- End piece of a rocking beam that shares a hoist's load between two ropes. It holds the rope's link on the beam's end.
- Distances are from the beam's middle, along its axis.
- A spacer tube, 127 mm outside, clamps the link and ends at 560 mm. The cap presses on it.
- One M24 × 180 bolt on the axis goes through cap and spacer into the beam. The beam's end is at 494 mm and is tapped 40 mm deep.
- Clamp force about 150 kN; the rope's load does not pass through the cap.
- The ends swing about 34 mm up and down, in view of people below.
- Four a year.

The bolt settles the length. With 29 mm of thread in the beam its head sits at 645 mm, so the cap is 85 mm long. That leaves 151 mm of bolt between head and beam, over six diameters, and a long bolt loses less of its tension when the faces settle.

The part is turned from C45 bar. Its inner 60 mm is 150 mm in diameter and covers the whole 127 mm spacer. The outer 25 mm steps down to 100 mm, ample for a head 36 mm across flats. The head bears on a narrow ring, from the bore's 28 mm mouth to about 33.6 mm: 150,000 / 271 mm² = 554 N/mm². That is close to the limit for C45, so the bolt must not be drawn tighter.

The bore is 26 mm, clearance for M24. Both ends have 4 mm chamfers round the outside, and blue paint makes the swinging end easy to see.

The model, in OpenSCAD:

```openscad
// Balance cap.

$fn = 192;

CLEAR_M24 = 26;
LEAD_IN = 1;
BALANCE_D = 150;
TRUNNION_D = 100;
BALANCE_CAP_X = 560;
BALANCE_CAP_L = 60;
BALANCE_NOSE_L = 25;
BALANCE_CAP_LEAD_IN = 4;

BALANCE_CAP_SHOULDER = BALANCE_CAP_X + BALANCE_CAP_L;
BALANCE_CAP_END = BALANCE_CAP_SHOULDER + BALANCE_NOSE_L;

module balance_cap() {
    rotate_extrude()
        polygon([
            // outside
            [BALANCE_D / 2 - BALANCE_CAP_LEAD_IN, BALANCE_CAP_X],
            [BALANCE_D / 2, BALANCE_CAP_X + BALANCE_CAP_LEAD_IN],
            [BALANCE_D / 2, BALANCE_CAP_SHOULDER],
            [TRUNNION_D / 2, BALANCE_CAP_SHOULDER],
            [TRUNNION_D / 2, BALANCE_CAP_END - BALANCE_CAP_LEAD_IN],
            [TRUNNION_D / 2 - BALANCE_CAP_LEAD_IN, BALANCE_CAP_END],
            // bore
            [CLEAR_M24 / 2 + LEAD_IN, BALANCE_CAP_END],
            [CLEAR_M24 / 2, BALANCE_CAP_END - LEAD_IN],
            [CLEAR_M24 / 2, BALANCE_CAP_X + LEAD_IN],
            [CLEAR_M24 / 2 + LEAD_IN, BALANCE_CAP_X]
        ]);
}

balance_cap();
```
